- Job: closes a front corner of a ball-collecting robot and sheds floor balls (127 mm) toward the middle.
- Datum: centre of the side rail's front end, 52 above the floor.
- Rail: channel 48 x 48 outside, 43 inside, open below. Its side holes for M4 lie 16 behind the end, 16 above and below centre. Under its top wall sits an M4 button head, 7.6 across and 2.2 high, 24 behind the end and 16 inward.
- Side plate: inner face 68 outward; two M4 screws 16.5 ahead, 16 above and below centre.
- Wheel: 104 across, axis 40 behind at datum height, inner face 27 outward.
- Ball ramp: starts 64 inward.
- The corner must meet a wall before the intake roller, which reaches 58.5 ahead. Nothing may pass 68.
- Load: 955 N rearward on the corner.
- One robot a year, both corners: 2.

The block must be a bumper, a ball guide and a plug for the rail at once. That is a bulky shape with low stress in most of it, so I print it in PETG with a light fill.

The face runs from 59 mm ahead at the outside to 3 behind at the inside, swept back 27 degrees. It covers 28 to 76 mm above the floor, so it meets a ball at its widest, at 63.5. A round arch leaves the wheel 2.5 mm.

A tongue 42.6 square and 21 long enters the rail with 0.2 mm a side. Its core is hollow, but the 10.3 mm side walls still hold threaded inserts in holes 9 deep.

The corner stands 41 mm outside the rail's wall, so a hit levers the tongue out of the rail: 955 × 41 / 46 = 850 N on the inner pair of screws, less what the side plate takes. That needs a test.

Top and bottom are alike, so one shape turned over serves both sides.

The part in CadQuery (millimetres):

```python
"""Front block."""

import cadquery as cq

GRID = 8  # pitch of the M4 holes
CHANNEL = 48
INSERT_D = 5
INSERT_HOLE = 9
WHEEL_D = 104
WHEEL_Y = 144
RAIL_X = 144
RAIL_FRONT = -184
PLATE_X = 212
PLATE_SCREW_Y = 200.5
WEDGE_FRONT, WEDGE_INNER, WEDGE_TIP = -245, 86, -181  # front corner block: its corner meets a wall before the roller does
TONGUE, TONGUE_L, TONGUE_CORE, WHEEL_ROOM = 42.6, 21, (22, 17), 2.5  # the blocks' plugs in the rail ends


def insert_holes(body, places):
    """Cut a pair of insert holes at each (x, y, way), where way is the side of the body they open to."""
    for x, y, way in places:
        holes = (
            cq.Workplane("YZ", origin=(x, y, 0))
            .pushPoints([(0, -2 * GRID), (0, 2 * GRID)])
            .circle(INSERT_D / 2)
            .extrude(-way * INSERT_HOLE)
        )
        body = body.cut(holes)
    return body


BLOCK_OUT = PLATE_X - RAIL_X
FRONT_BLOCK_INSERTS = [(s * TONGUE / 2, 2 * GRID, s) for s in (-1, 1)] + [(BLOCK_OUT, -PLATE_SCREW_Y - RAIL_FRONT, 1)]


def make_front_block():
    """A wedge that sheds balls toward the ramp. Turned over, it serves the other side."""
    side, inner = CHANNEL / 2 + 0.5, WEDGE_INNER - RAIL_X
    block = (
        cq.Workplane("XY")
        .polyline([
            (BLOCK_OUT, WEDGE_FRONT - RAIL_FRONT),
            (BLOCK_OUT, 0),
            (-side, 0),
            (-side, 1.5 * GRID),
            (inner, 1.5 * GRID),
            (inner, WEDGE_TIP - RAIL_FRONT),
        ])
        .close()
        .extrude(CHANNEL / 2, both=True)
    )
    block = block.edges("|Z").edges("<Y").fillet(3)
    block = block.edges("|Z").edges("<X").edges("<Y").fillet(3)
    block = block.faces("|Z").edges().chamfer(1)

    wheel = (
        cq.Workplane("YZ", origin=(side, -WHEEL_Y - RAIL_FRONT, 0))
        .circle(WHEEL_D / 2 + WHEEL_ROOM)
        .extrude(BLOCK_OUT)
    )
    tongue = (
        cq.Workplane("XY")
        .box(TONGUE, TONGUE_L, TONGUE, centered=(True, False, True))
        .edges("|Y").fillet(2)
        .faces(">Y").edges().chamfer(1.5)  # a lead-in, which also clears the screw head under the rail's top wall
    )
    core = (
        cq.Workplane("XY")
        .box(*TONGUE_CORE, 2 * CHANNEL, centered=(True, False, True))
        .edges("|Z").fillet(3)
    )
    block = block.cut(wheel).union(tongue).cut(core)
    return insert_holes(block, FRONT_BLOCK_INSERTS)


result = make_front_block()
```
